- Holds lamp and circuit board of an optical encoder on a motor's rear plate, and keeps dust off the disc. 3,000 a year, about 100 °C.
- Datum: plate face, z rearward; x toward the connectors.
- Plate: 18 mm centring bore; M2 screws at x = 0, y = ±16.25. The whole encoder must turn 5 degrees either way for timing.
- A grommet rises beside it, 5.4 mm across at x = 18.4.
- Disc: 26 mm, z = 9.6 to 10.6. Its hub, up to 15 mm across, starts at z = 3.6.
- Board underside at z = 11.9, held by three 2.2 mm tapping screws that reach 5 mm down. A notch 5 mm wide in its edge lets a key reach each M2 screw.
- Lamp: a can 5.4 mm across and 5.4 mm high, at x = -11 below the disc, legs leaving sideways toward -y.
- A key must reach the hub's set screw at z = 6.1, 135 degrees from x, with the board on.
- Room: 43 mm diameter, under the motor's gasketed rear cover.

One moulding can locate lamp, board and shaft axis together, so I mould it in PBT with 30% glass, which holds its size when warm. Floor 2 mm, wall 1.4 mm at the floor and 1.0 mm at the rim, 1 degree of draft.

A 17.9 mm pilot turns in the plate's bore. Two curved slots let the screws stay put while the body swings 5 degrees either way. The outline is 41 mm round with a flat at x = 15.2, which clears the grommet by 0.4 mm even at the end of the swing.

The wall is closed round the disc, and the board is the lid. That isn't dust-tight, as the key's window and the board's two notches stay open: it takes the gasketed cover to keep dust out. Three posts merge into the wall and take the board's screws in 1.8 mm holes; they are cored from below, so they don't sink.

The lamp sits in a ring-shaped well, open on one side for its legs. A web 3 mm wide and as high as the well joins it to the post at x = -17.7. Without the web, the gap between the two would be only 0.3 mm wide at the floor and 3.5 mm deep, and steel that thin would soon break in the tool. Beside the web the gap is about 1.1 mm at its narrowest and soon widens. The key's window is 5 mm wide and runs up from the bottom edge to 7.9 mm. It ends 1.7 mm under the disc and needs no slide in the tool.

The model, in build123d:

```python
"""Encoder body."""

from math import cos, radians, sin, tan
from build123d import *

CORE_DRAFT = 3
LEAD_IN = 0.5
LIP_D = 18
ENCODER_D, ENCODER_WALL, ENCODER_FLOOR, ENCODER_FLAT = 41, 1.4, 2, 15.2
ENCODER_PILOT_H, ENCODER_HOLE, ENCODER_CIRCLE, ENCODER_SWING, MOULD_DRAFT = 1.2, 12, 32.5, 5, 1
WINDOW_AT, WINDOW_W, WINDOW_H = 135, 5, 7.9  # a key reaches the hub's set screw while the board is on
POST_CIRCLE, POST_D, POST_PILOT, POST_DEPTH, POST_ANGLES = 35.4, 4.6, 1.8, 6, (60, 180, 300)
DISC_Z = 9.6
DISC_T = 1
TRACK_R = 11
EMITTER_D = 5.4
WELL_H = 3.5
WELL_WEB_W = 3  # fills the gap to the post, where the tool's steel would be too thin
LEG_PITCH = 2.54
SENSOR_H = 0.9
SENSOR_GAP = 0.4
TIMING_SLOT = 2.3
ENCODER_H = DISC_Z + DISC_T + SENSOR_GAP + SENSOR_H


def polar(r, angle):
    return r * cos(radians(angle)), r * sin(radians(angle))


def slope(angle):
    return tan(radians(angle))


def disc(d):
    with BuildSketch() as section:
        Circle(d / 2)
    return section.sketch


def drafted(sketch, z, height, angle):
    """A sketch at z, drawn up or down by height; it narrows by the angle on its way."""
    with BuildPart() as prism:
        extrude(sketch.moved(Pos(0, 0, z)), amount=height)
        draft([f for f in prism.faces() if abs(f.normal_at().Z) < 0.01], Plane.XY.offset(z), angle if height > 0 else -angle)
    return prism.part


def encoder_outline(inset=0):
    """Round, with a flat toward the receptacle."""
    with BuildSketch() as outline:
        Circle(ENCODER_D / 2 - inset)
        split(bisect_by=Plane.YZ.offset(ENCODER_FLAT - inset), keep=Keep.BOTTOM)
    return outline.sketch


def key_window():
    """Through the wall from below, ending under the disc."""
    with BuildSketch() as opening:
        with Locations(polar(ENCODER_D / 2 - ENCODER_WALL / 2, WINDOW_AT)):
            RectangleRounded(3 * ENCODER_WALL, WINDOW_W, LEAD_IN, rotation=WINDOW_AT)
    return drafted(opening.sketch, 0, WINDOW_H, CORE_DRAFT)


depth = ENCODER_H - ENCODER_FLOOR
with BuildSketch() as inside:
    add(encoder_outline(ENCODER_WALL))
    with PolarLocations(0, len(POST_ANGLES), POST_ANGLES[0]):  # posts for the board
        SlotCenterPoint((ENCODER_D / 2, 0), (POST_CIRCLE / 2, 0), POST_D + 2 * depth * slope(MOULD_DRAFT), mode=Mode.SUBTRACT)
    fillet(inside.vertices(), ENCODER_WALL / 2)
with BuildPart() as room:
    add(drafted(inside.sketch, ENCODER_FLOOR, depth, -MOULD_DRAFT))
    fillet(room.faces().sort_by(Axis.Z)[0].edges(), ENCODER_WALL / 4)
with BuildSketch() as socket:
    Circle(EMITTER_D / 2 + 1.2)
    # the web ends within the post's wall, short of the core in the post
    Rectangle(POST_CIRCLE / 2 - TRACK_R - POST_D / 2 + 0.7, WELL_WEB_W, align=(Align.MAX, Align.CENTER))
with BuildSketch() as legs:
    Rectangle(LEG_PITCH + 1, EMITTER_D, align=(Align.CENTER, Align.MAX))
    Circle(EMITTER_D / 2 + 0.05)
with BuildSketch() as screw_slot:
    SlotArc(Edge.make_three_point_arc(*[polar(ENCODER_CIRCLE / 2, 90 + k * ENCODER_SWING) for k in (-1, 0, 1)]), TIMING_SLOT)
with BuildPart() as body:
    # floor and wall, shut all round the disc; the board is the lid
    add(drafted(encoder_outline(), 0, ENCODER_H, MOULD_DRAFT))
    add([room.part, key_window()], mode=Mode.SUBTRACT)
    with Locations(*[polar(POST_CIRCLE / 2, angle) for angle in POST_ANGLES]):
        add(drafted(disc(POST_PILOT), ENCODER_H, -POST_DEPTH, MOULD_DRAFT / 2), mode=Mode.SUBTRACT)
        add(drafted(disc(POST_D - 2), 0, ENCODER_H - POST_DEPTH - 1, MOULD_DRAFT), mode=Mode.SUBTRACT)
    # well for the emitter, with a web to the post and a gap for its legs
    with Locations((-TRACK_R, 0)):
        add(drafted(socket.sketch, ENCODER_FLOOR, WELL_H, MOULD_DRAFT))
        add(drafted(legs.sketch, ENCODER_FLOOR, WELL_H, -MOULD_DRAFT), mode=Mode.SUBTRACT)
    # pilot in the rear plate, shaft hole, and the slots in which commutation is timed
    add(drafted(disc(LIP_D - 0.1), 0, -ENCODER_PILOT_H, 5 * MOULD_DRAFT))
    add(drafted(disc(ENCODER_HOLE), ENCODER_FLOOR, -ENCODER_FLOOR - ENCODER_PILOT_H, -MOULD_DRAFT), mode=Mode.SUBTRACT)
    with PolarLocations(0, 2):
        add(drafted(screw_slot.sketch, 0, ENCODER_FLOOR, -MOULD_DRAFT), mode=Mode.SUBTRACT)

result = body.part
```
